We need the belly plate of a 39 kg tracked robot, 40 a year. It closes the hull against water and slides over step edges, so nothing may stand out below.

Datum: centre of the inner face, x across, y aft.
- Side walls, 8 wide, at x ±121: M3 threads at y ±32.5, ±97.5, ±162.5, ±227.5. Hull width 250.
- End sills at y ±243: M3 at x ±38, ±68, ±98. The lips beyond them are 496 apart.
- Two gearboxes: M5 at x ±19.5, y ±190 and ±230.
- Motor mounts: M4 at x ±45, ±95, y −148. Saddles: M3 at x ±31, ±106, y 14.
- Motor cradles, 40 × 24, at y ±70, standing 3 below the datum face; M3 at x ±16.
- Gearheads, 42 in diameter, from y ±162 to ±106, and their motors, 40 in diameter, on to y ±35. Their axes lie at x 0, 19.5 above the datum face, so they reach 1.5 and 0.5 below it.
- Circuit boards on M3 posts at x ±45.5, ±108.5, y 92.5 and 183.5.
- Heat pads, 24 × 20, at (58, 114) and (−96, 114), level with the datum face.

The plate must be light, tight and smooth below, yet hold screws in some sixty places. I mill it from 6061-T6, 6 mm thick, and pocket it from inside to a 1.6 mm skin. Ribs of 3 mm stay between the pockets, and full thickness stays under every wall, mount and post.

Length is 495.6 mm, which leaves 0.4 mm between the end lips. Screws from below are countersunk, so no head catches on a step.

The plate has no gasket, and all 56 holes go right through, so set dry it would leak at its rim and at every screw and post. I bed it on an unbroken bead of neutral-cure silicone sealant under walls and sills, which squeezes out to a film and needs no gap. All 48 screws, under their heads, and all 8 posts, on their threads, are set in the same sealant. It must cure before the robot meets water. A screw or post that has been out is cleaned and sealed afresh, and the bead must be cut to take the plate off.

A trough 3 mm deep runs down the middle for the cradles, and for the gearheads and motors, which dip up to 1.5 mm below the inner face. Clear of the cradles it goes down to the skin; under them 3 mm remain for the screws and for heat to spread. The pockets stop short of the heat pads, which lie on solid lands.

Pocket corners have a radius of 7 mm, so a stout cutter clears them. The thin skin is the weak spot: a sharp stone can dent it.

CAD program (build123d, mm):

```python
"""Floor. z = 0 is the inner face. Pocketed to a skin between ribs, with lands for cradles and heat pads; all screws lie flush"""

from build123d import *

WHEELBASE = 420
AXLE_Y = WHEELBASE / 2
HULL_HALF = 125
SIDE_T = 8
BELLY_Z, FLOOR_T, FLOOR_SKIN = -68, 6, 1.6
FLOOR_Z = BELLY_Z + FLOOR_T
RIM_X = HULL_HALF - SIDE_T / 2
RIM_SCREW_Y = [65 * (k - 3.5) for k in range(8)]
CAP_LIP = 38
CAP_BACK = 28
PLATE_HALF = AXLE_Y + CAP_LIP
PLATE_PLAY = 0.4  # of floor and deck between the lips at the hull's ends
PLATE_L = 2 * PLATE_HALF - PLATE_PLAY
END_SCREW_Y = AXLE_Y + (CAP_LIP + CAP_BACK) / 2
SILL_SCREW_X = (-98, -68, -38, 38, 68, 98)
MOUNT_Y = 58
MOUNT_T = 8
MOUNT_FLOOR_X = (45, 95)
BOX_FEET = [(x, y) for x in (-19.5, 19.5) for y in (-20, 20)]
CRADLE, CRADLE_Y, CRADLE_SCREW_X, CRADLE_Z = (40, 24, 13), 70, 16, -65
SADDLE_Y = 14
SADDLE_SCREW_X = (31, 106)
TRAY_SCREW_Y = (-AXLE_Y + MOUNT_Y + MOUNT_T / 2, SADDLE_Y)
DRIVER_SIZE, DRIVER_AT = (72, 100), (77, 138)
BOARD_EDGE = 4.5
HEAT_PAD, HEAT_PAD_AT = (24, 20, 6), (-19, -24)  # between a driver's track bridge and the floor, squeezed to 5
METRIC = {3: (0.5, 3.4, 2.5, 5.5), 4: (0.7, 4.5, 3, 7), 5: (0.8, 5.5, 4, 8.5), 6: (1, 6.6, 5, 10), 8: (1.25, 9, 6, 13), 10: (1.5, 11, 8, 16), 12: (1.75, 13.5, 10, 18)}
Z = Vector(0, 0, 1)
TOP = (Align.CENTER, Align.CENTER, Align.MAX)


def corners_of(half_x, half_y):
    return [(x, y) for x in (-half_x, half_x) for y in (-half_y, half_y)]


def facing(point, out, across=None):
    """A place whose z points along out."""
    return Plane(origin=point, x_dir=across, z_dir=out).location


def drill(points, out, diameter, depth):
    """Plain holes in a face that looks along out."""
    with Locations(*[facing(p, out) for p in points]):
        Cylinder(diameter / 2, depth, align=TOP, mode=Mode.SUBTRACT)


def countersink(points, out, size, depth):
    """Clearance holes for ISO 10642 screws."""
    drill(points, out, METRIC[size][1], depth)
    with Locations(*[facing(p, out) for p in points]):
        Cone(size / 2, 1.12 * size, 0.62 * size, align=TOP, mode=Mode.SUBTRACT)


def pockets(plane, polygons, rib, radius):
    """Pockets that fill the polygons but for ribs between them, with round corners."""
    faces = []
    for polygon in polygons:
        with BuildSketch(plane) as sketch:
            Polygon(*polygon, align=None)
            offset(amount=-rib / 2, kind=Kind.INTERSECTION)
            fillet(sketch.vertices(), radius)
        faces += sketch.sketch.faces()
    return faces


def board_holes(size):
    return corners_of(size[0] / 2 - BOARD_EDGE, size[1] / 2 - BOARD_EDGE)


def driver_posts():
    return [(side * DRIVER_AT[0] + x, DRIVER_AT[1] + y) for side in (1, -1) for x, y in board_holes(DRIVER_SIZE)]


RIM_SCREWS = [(x, y) for x in (-RIM_X, RIM_X) for y in RIM_SCREW_Y]
SILL_SCREWS = [(x, y) for y in (-END_SCREW_Y, END_SCREW_Y) for x in SILL_SCREW_X]
MOUNT_FEET = [(side * x, TRAY_SCREW_Y[0]) for side in (1, -1) for x in MOUNT_FLOOR_X]
SADDLE_FEET = [(side * x, SADDLE_Y) for side in (1, -1) for x in SADDLE_SCREW_X]
HEAT_PADS = [(side * DRIVER_AT[0] + HEAT_PAD_AT[0], DRIVER_AT[1] + HEAT_PAD_AT[1]) for side in (1, -1)]


def shifted(origin, points):
    return [(origin[0] + x, origin[1] + y) for x, y in points]


wings = (-236, -196, -153), (-143, -92, -41, SADDLE_Y - 4), (SADDLE_Y + 4, 86), (99, 177), (190, 236)
bays = [(*sorted((side * a, side * b)), y0, y1) for side in (-1, 1) for row in wings for y0, y1 in zip(row, row[1:]) for a, b in ((30, 74), (74, 116))]
bays = [(a, b, max([y0] + [y + HEAT_PAD[1] / 2 for x, y in HEAT_PADS if a < x < b and y0 < y < y1]), y1) for a, b, y0, y1 in bays]
near, far = CRADLE_Y - CRADLE[1] / 2, CRADLE_Y + CRADLE[1] / 2
trough = [(-25, 25, y0, y1) for y0, y1 in ((-164, -far), (-near, near), (far, 164))]
with BuildPart() as floor:
    Box(2 * HULL_HALF, PLATE_L, FLOOR_T, align=TOP)
    for cells, depth in (([(-25, 25, -164, 164)], FLOOR_Z - CRADLE_Z), (bays + trough, FLOOR_T - FLOOR_SKIN)):
        extrude(pockets(Plane.XY, [[(a, y0), (b, y0), (b, y1), (a, y1)] for a, b, y0, y1 in cells], 3, 7), amount=depth, dir=-Z, mode=Mode.SUBTRACT)
    # all holes go right through, so screws and posts are set in sealant, as is the rim
    for size, points in ((3, RIM_SCREWS + SILL_SCREWS + SADDLE_FEET + corners_of(CRADLE_SCREW_X, CRADLE_Y)), (4, MOUNT_FEET), (5, shifted((0, -AXLE_Y), BOX_FEET) + shifted((0, AXLE_Y), BOX_FEET))):
        countersink([(x, y, -FLOOR_T) for x, y in points], -Z, size, FLOOR_T)
    drill([(x, y, 0) for x, y in driver_posts()], Z, 3, FLOOR_T)

result = floor.part
```
